This axle turns the driven wheel of a rail robot in a wet greenhouse. Positions are from the wheel's middle, outward.

- Wheel: plastic, 17 mm wide, bore 10. It must neither slip on the axle nor work its way off inward.
- Two ball bearings of 8 mm bore carry the axle on one side only. Their inner rings, with a spacer between, fill 10.5 to 25.5.
- A 1 mm ring follows, then a gear of 8 mm bore from 26.5 to 45. A 3 mm cross pin at 31.75 holds it.
- Load: 80 N on the wheel, square to the axle, and 0.53 N m at peak from the gear.
- On the inner side, 15 mm from the wheel's middle is free before the rail's hangers.
- Five a year.

The wheel overhangs its bearings, so bending is checked first. At the middle of the first bearing, 14 mm out, 80 N gives 1,120 N mm. On an 8 mm shaft that is 22 MPa, which leaves 303 stainless far from its limit, and it turns well and stands the wet.

A knurled seat, 10.08 mm over its crests, bites into the wheel's 10 mm bore and carries the torque without a key. A 16 mm head, 2 mm thick, stops the wheel from creeping inward. The seat runs on to 10.5 mm, where its shoulder locates the first bearing and keeps the wheel clear of it.

Beyond the bearings the shaft drops to 7.96 mm, so that ring and gear push on by hand. The 3 mm cross hole takes the gear's pin: at peak, 0.53 N m over 8 mm puts 66 N on each side.

The part in CadQuery (millimetres):

```python
"""Drive axle."""

import cadquery as cq

BEARING_FLANGE_T = 1.5
SHIM_T = 1
EDGE = 0.5  # lead-in chamfers
SLIP = 0.04  # off a shaft that is pushed home by hand
WHEEL_W = 17
WHEEL_BORE = 10
AXLE_D, AXLE_HEAD_D, AXLE_HEAD_T, AXLE_GRIP = 8, 16, 2, 0.08
EYE_AT = 12
EYE_T = 12
AXLE_SHOULDER = EYE_AT - BEARING_FLANGE_T
AXLE_OUT = EYE_AT + EYE_T + BEARING_FLANGE_T + SHIM_T
DRIVE_END = 45
GEAR_PIN_D = 3
GEAR_HUB_L = 10.5


def axle_blank(end):
    """Head, knurled seat for the wheel, journal for two 608 bearings, and the end for ring and gear."""
    head, seat, step = -WHEEL_W / 2 - AXLE_HEAD_T, WHEEL_BORE + AXLE_GRIP, AXLE_OUT - SHIM_T
    return (
        cq.Workplane("XY", origin=(0, 0, head))
        .circle(AXLE_HEAD_D / 2).extrude(AXLE_HEAD_T)
        .faces("<Z").edges().chamfer(EDGE)
        .faces(">Z").workplane().circle(seat / 2).extrude(AXLE_SHOULDER + WHEEL_W / 2)
        .faces(">Z").edges().chamfer(0.3)
        .faces(">Z").workplane().circle(AXLE_D / 2).extrude(step - AXLE_SHOULDER)
        .faces(">Z").workplane().circle((AXLE_D - SLIP) / 2).extrude(end - step)
        .faces(">Z").edges().chamfer(EDGE)
    )


gear_pin = (
    cq.Workplane("YZ", origin=(0, 0, AXLE_OUT + GEAR_HUB_L / 2))
    .circle(GEAR_PIN_D / 2)
    .extrude(AXLE_D, both=True)
)

result = axle_blank(DRIVE_END).cut(gear_pin)
```
